The splash guard round the work of our wire EDM needs a fixed wall on its far side, which also carries one of the two front doors.

Datums are the top of the gutter's rim, on which the wall stands, and the wall's outer face. The wall is 848 mm long, from the guard's front to its open rear.

- The rim's inner edge lies 22 mm inside the outer face. Fluid must run off into the gutter.
- The rim has four M5 threads for the wall, 12 mm inside the outer face and 64, 304, 544 and 784 mm from the guard's front.
- The door hangs in the guard's front plane. Its hinge axis lies 105.5 mm inside the outer face. Two weld-on steel hinges sit 75 and 272 mm up, with leaves that reach 20 mm from the axis toward the wall.
- The doors' tops are 328 mm up, and the wall should match them.

The door weighs about 3 kg and is 596 mm wide. Operators lean on the top edge. Water-based fluid sprays the inside all day. The quantity is 50 a year.

A sheet 848 mm long and 328 high would flap if it were left flat, so all four edges are turned inward. The wall is 3 mm steel DC01, laser cut, bent, welded at its corners and painted, and the door's hinges can be welded to it.

The front edge returns by 100 mm. This brings steel to within 5.5 mm of the hinge axis, and 14.5 mm of each hinge leaf lies on it. The door's weight gives 3 x 9.81 x 0.3 = 9 N m, which the hinges, 197 mm apart, take as 9 / 0.197 = 46 N each.

The rear edge is free, so it has a 40 mm return to stiffen it. The top lip of 20 mm does the same where people lean. But its own cut edge lies under the fingers, and the cut tops of both returns lie bare 6 mm below it. So these edges are rounded to a radius of 0.5 mm before painting.

The foot is 24 mm deep. It passes the rim's inner edge by 2 mm, so fluid drips into the gutter. Thirteen M5 screws hold it down. Edges cut back to the bends would leave each corner open by two thicknesses, 6 x 6 mm, and the gap would run on between the returns and the ends of foot and lip. At the bottom it would let fluid out over the rim. So the blank brings these edges together, and all four corners are welded shut along the whole depth of foot and lip, and ground to the radius of the bends.

The foot also has to bear people who lean. A push of 200 N at the top puts 200 x 0.328 = 66 N m into it. In 1.52 mm sheet, even spread over the foot's whole 842 mm, that would give 66000 / (842 x 1.52² / 6) = 200 MPa, about where DC01 yields, and near the screws it would be more. 3 mm sheet brings the spread figure down to about 50 MPa. But on the rim's four threads alone, each screw would take 66 / 4 = 16.5 N m, and a screw holds only about 28 mm of the foot, from its 9.5 mm head out to the wall at 45 degrees. That would still give 16500 / (28 x 3² / 6) = 390 MPa. So the wall has thirteen screws, 60 mm apart. Each takes 66 / 13 = 5.1 N m, which gives about 120 MPa. The gutter's designer is asked for nine more M5 threads in the rim, in line with the present four and every 60 mm between them.

The part in OpenSCAD (millimetres):

```openscad
// Far wall.

$fn = 96;

SHEET = 3;
EDGE = 0.5;  // radius of the cut edges
GUARD_X = [-390, 458];
GUARD_H = 328;
GUARD_LIP = 20;
FAR_RETURN = 100;
CLEARANCE = 5.5;  // M5
WALL_SCREWS = [-360:60:360];
WALL_SCREW_Y = -12;

GUARD_W = GUARD_X[1] - GUARD_X[0];
bend = 2 * SHEET;
rear = -GUARD_W / 2;
front = GUARD_W / 2;
eps = 0.01;

function arc(centre, r, from, to, steps = $fn / 4) =
    [for (k = [0:steps])
        let (angle = from + (to - from) * k / steps)
        centre + r * [cos(angle), sin(angle)]];

// Sheet with its web from x = a to x = b and a leg down from each end,
// with an inside radius of one thickness and rounded cut edges.
module folded(a, b, leg_a, leg_b) {
    centre_a = [a + bend, -bend];
    centre_b = [b - bend, -bend];
    polygon(concat(
        arc([b - EDGE, EDGE - leg_b], EDGE, -90, 0),
        arc(centre_b, bend, 0, 90),
        arc(centre_a, bend, 90, 180),
        arc([a + EDGE, EDGE - leg_a], EDGE, 180, 270),
        arc([a + SHEET - EDGE, EDGE - leg_a], EDGE, 270, 360),
        arc(centre_a, SHEET, 180, 90),
        arc(centre_b, SHEET, 90, 0),
        arc([b - SHEET + EDGE, EDGE - leg_b], EDGE, 180, 270)
    ));
}

// Welded corner between a return and a foot of this depth, ground to the
// radius of the bends. Its origin is on the axis of that radius.
module corner(leg) {
    rotate([-90, 0, 0])
        rotate_extrude(angle = 90)
            intersection() {
                folded(-2 * bend, bend, leg, leg);
                translate([0, -leg])
                    square([bend, leg]);
            }
}

difference() {
    union() {
        // Wall with its foot and top lip
        rotate([0, -90, 0])
            linear_extrude(GUARD_W - 2 * bend, center = true)
                folded(0, GUARD_H, GUARD_LIP + 4, GUARD_LIP);

        // Wall with its end returns
        translate([0, 0, bend])
            linear_extrude(GUARD_H - 2 * bend)
                folded(rear, front, 2 * GUARD_LIP, FAR_RETURN);

        // Welded corners of foot and lip
        for (side = [0, 1])
            mirror([side, 0, 0])
                translate([front - bend, 0, 0]) {
                    translate([0, 0, bend])
                        corner(GUARD_LIP + 4);
                    translate([0, 0, GUARD_H - bend])
                        mirror([0, 0, 1])
                            corner(GUARD_LIP);
                }
    }

    // Rounds on the returns' cut tops, which the lip leaves bare
    for (x = [rear, front - SHEET])
        translate([x, -GUARD_LIP, GUARD_H - bend])
            rotate([90, 0, 0])
                linear_extrude(FAR_RETURN)
                    difference() {
                        translate([-1, -EDGE])
                            square([SHEET + 2, 2 * EDGE]);
                        hull()
                            for (u = [EDGE, SHEET - EDGE])
                                translate([u, -EDGE])
                                    circle(EDGE);
                    }

    // Wall screws
    for (x = WALL_SCREWS)
        translate([x, WALL_SCREW_Y, -eps])
            cylinder(d = CLEARANCE, h = SHEET + 2 * eps);
}
```
